In an outdoor fuse cutout, this sprung contact takes 100 A from the fuse holder's cap and latches the holder shut. The datum is the M8 bolt's centre on the outer face of a sheet hood; "in" is towards the fuse, "up" towards the cap.

- Clamped at the datum under a 27 mm wide copper terminal; the bolt has an 8 mm square neck, galvanised
- Hood: 1.5 mm thick, 41 mm wide inside, with a slot 26 mm wide from 13.5 to 24 mm up
- Cap nose: 19 mm across, 4 mm edge radius, its tip 21 mm in and 93 mm up. It swings in from above and must not overrun.
- A coil spring, 22 mm outside, presses behind the cap with 53 N
- A guide pin with a 3 mm tenon stands behind the cap's centre
- Force to slide the cap out: 42 to 109 N
- Travel: 4.5 mm in, 4 mm out
- −40 to +60 °C, rain
- 30,000 a year

One strip has to conduct, spring and latch, so it is CuCr1Zr, 1.5 mm thick. It is stamped and embossed soft, because the socket is three thicknesses deep, then aged to spring temper and silvered.

The socket narrows from 20 to 11 mm with 45° walls, and the cap sits 3.4 mm deep in it. With friction of 0.2, sliding up the wall takes 53 N × 1.5, about 80 N. On the back, the same cone centres the spring. A 3.1 mm hole in its floor takes the guide pin.

Above the socket the strip bends away as a ramp, which the closing cap runs along. Below it, a hump stops a slammed holder.

The foot is 25 mm wide to pass the hood's slot and lie directly under the terminal. Its 37.5 mm² carries 100 A at 2.7 A/mm². Beyond the slot the strip widens to 34 mm. Bends have 3 mm inside radius, two thicknesses.

CAD program (FreeCAD, mm):

```python
"""Top contact. The brief's datum lies at x = 175, y = 0, z = 55; "in" is -x and "up" is +z."""

import FreeCAD as App
import Part
from FreeCAD import Vector
from math import sin, sqrt, tan

BOLT_Z = 55
SQUARE_HOLE = 8.8
PIVOT_X, PIVOT_Z, LEAN = -183, 113, 2.5
TUBE_X = 2
TUBE_Z = 50
TUBE_L = 300
SLEEVE_L = 36
SOCKET_L = 30
UPPER_X = TUBE_X + TUBE_L - SOCKET_L
NECK_L = 14
BUTTON_T = 2
NOSE_D = 19
NOSE_L = 11
NOSE_R = 4
CROWN_R = 30
CORNER_Y = NOSE_D / 2 - NOSE_R
CORNER_Z = NOSE_L - CROWN_R + sqrt((CROWN_R - NOSE_R) ** 2 - CORNER_Y**2)
SEAT_X = UPPER_X + SLEEVE_L + NECK_L
HOLDER = App.Placement(Vector(PIVOT_X, 0, PIVOT_Z), App.Rotation(Vector(0, 1, 0), LEAN))
CAP_AT = App.Placement(Vector(SEAT_X + BUTTON_T, 0, TUBE_Z), App.Rotation(Vector(0, 1, 0), 90))
HOOD_X = 175
CONTACT_T, CONTACT_W, CONTACT_R, SOCKET_D, SOCKET_H = 1.5, 34, 3, 11, 4.5
FOOT_W = 25
FOOT_FLARE_Z = (78, 96)
NOSE = (HOLDER * CAP_AT).multVec(Vector(0, 0, CORNER_Z - CORNER_Y))
SOCKET_X, SOCKET_Z = NOSE.x + 2 * CORNER_Y + NOSE_R * sqrt(2) - SOCKET_D / 2 - SOCKET_H, NOSE.z
ROOT_X, ROOT_Z = HOOD_X + CONTACT_T / 2, 70
BACKSTOP = (142, 129.5)  # a hump below the socket stops a holder that is slammed shut
CONTACT_PATH = [(ROOT_X, 42), (ROOT_X, ROOT_Z), BACKSTOP, (SOCKET_X + CONTACT_T / 2, 134.5), (SOCKET_X + CONTACT_T / 2, 166), (161, 182)]
TENON_HOLE = 3.1
BAR_T = 3
TOP_BAR_X = HOOD_X + CONTACT_T + BAR_T / 2


def outline(corners):
    """A face in the XZ plane through corners (x, z) or (x, z, radius)."""
    points = [Vector(c[0], 0, c[1]) for c in corners]
    ends, arcs = [], []
    for i, c in enumerate(corners):
        p = points[i]
        radius = c[2] if len(c) > 2 else 0
        if radius == 0:
            ends.append((p, p))
            arcs.append(None)
            continue
        back = (points[i - 1] - p).normalize()
        ahead = (points[(i + 1) % len(points)] - p).normalize()
        half = back.getAngle(ahead) / 2
        start = p + back * (radius / tan(half))
        end = p + ahead * (radius / tan(half))
        middle = p + (back + ahead).normalize() * (radius / sin(half) - radius)
        ends.append((start, end))
        arcs.append(Part.Arc(start, middle, end).toShape())
    edges = []
    for i, arc in enumerate(arcs):
        edges.append(Part.LineSegment(ends[i - 1][1], ends[i][0]).toShape())
        if arc:
            edges.append(arc)
    return Part.Face(Part.Wire(edges))


def strip(path, thickness, radius, width):
    """Flat stock bent along its middle line, with that inside radius."""
    points = [Vector(x, 0, z) for x, z in path]
    along = [(b - a).normalize() for a, b in zip(points, points[1:])]
    left, right = [], []
    for p, d, e in zip(points, along[:1] + along, along + along[-1:]):
        m, n = Vector(-d.z, 0, d.x), Vector(-e.z, 0, e.x)
        side = (m + n) * (thickness / 2 / (1 + m.dot(n)))
        turn = d.x * e.z - d.z * e.x
        if abs(turn) < 1e-9:
            left_r, right_r = 0, 0
        elif turn > 0:
            left_r, right_r = radius, radius + thickness
        else:
            left_r, right_r = radius + thickness, radius
        left.append((p.x + side.x, p.z + side.z, left_r))
        right.append((p.x - side.x, p.z - side.z, right_r))
    face = outline(left + right[::-1])
    return face.translated(Vector(0, -width / 2, 0)).extrude(Vector(0, width, 0))


contact = strip(CONTACT_PATH, CONTACT_T, CONTACT_R, CONTACT_W)
top_corners = [e for e in contact.Edges if abs(e.CenterOfMass.z - CONTACT_PATH[-1][1]) < 0.01 and e.Length < 2 * CONTACT_T]
contact = contact.makeFillet(CONTACT_W / 2 - 1, top_corners)

flare = Part.Face(Part.makePolygon([
    Vector(0, FOOT_W / 2, 0),
    Vector(0, CONTACT_W / 2, 0),
    Vector(0, CONTACT_W / 2, FOOT_FLARE_Z[1]),
    Vector(0, FOOT_W / 2, FOOT_FLARE_Z[0]),
    Vector(0, FOOT_W / 2, 0),
])).extrude(Vector(TOP_BAR_X, 0, 0))
contact = contact.cut(flare).cut(flare.mirror(Vector(0, 0, 0), Vector(0, 1, 0)))

mouth = SOCKET_D / 2 + SOCKET_H


def socket(x, top_r, lip_r):
    """The socket's cone, turned about its axis, with its mouth at x."""
    profile = outline([(-1, 0), (SOCKET_H, 0), (SOCKET_H, SOCKET_D / 2, top_r), (0, mouth, lip_r), (0, mouth + 1), (-1, mouth + 1)])
    return profile.revolve(Vector(0, 0, 0), Vector(1, 0, 0), 360).translated(Vector(x, 0, SOCKET_Z))


contact = contact.fuse(socket(SOCKET_X + CONTACT_T, CONTACT_T, 0)).removeSplitter()
contact = contact.cut(socket(SOCKET_X, 0, CONTACT_T))

depth = TOP_BAR_X - SOCKET_X
bolt_hole = Part.makeBox(depth, SQUARE_HOLE, SQUARE_HOLE, Vector(SOCKET_X, -SQUARE_HOLE / 2, BOLT_Z - SQUARE_HOLE / 2))
tenon_hole = Part.makeCylinder(TENON_HOLE / 2, depth, Vector(SOCKET_X, 0, SOCKET_Z), Vector(1, 0, 0))
contact = contact.cut(bolt_hole).cut(tenon_hole).removeSplitter()

result = contact
Part.show(result)
```
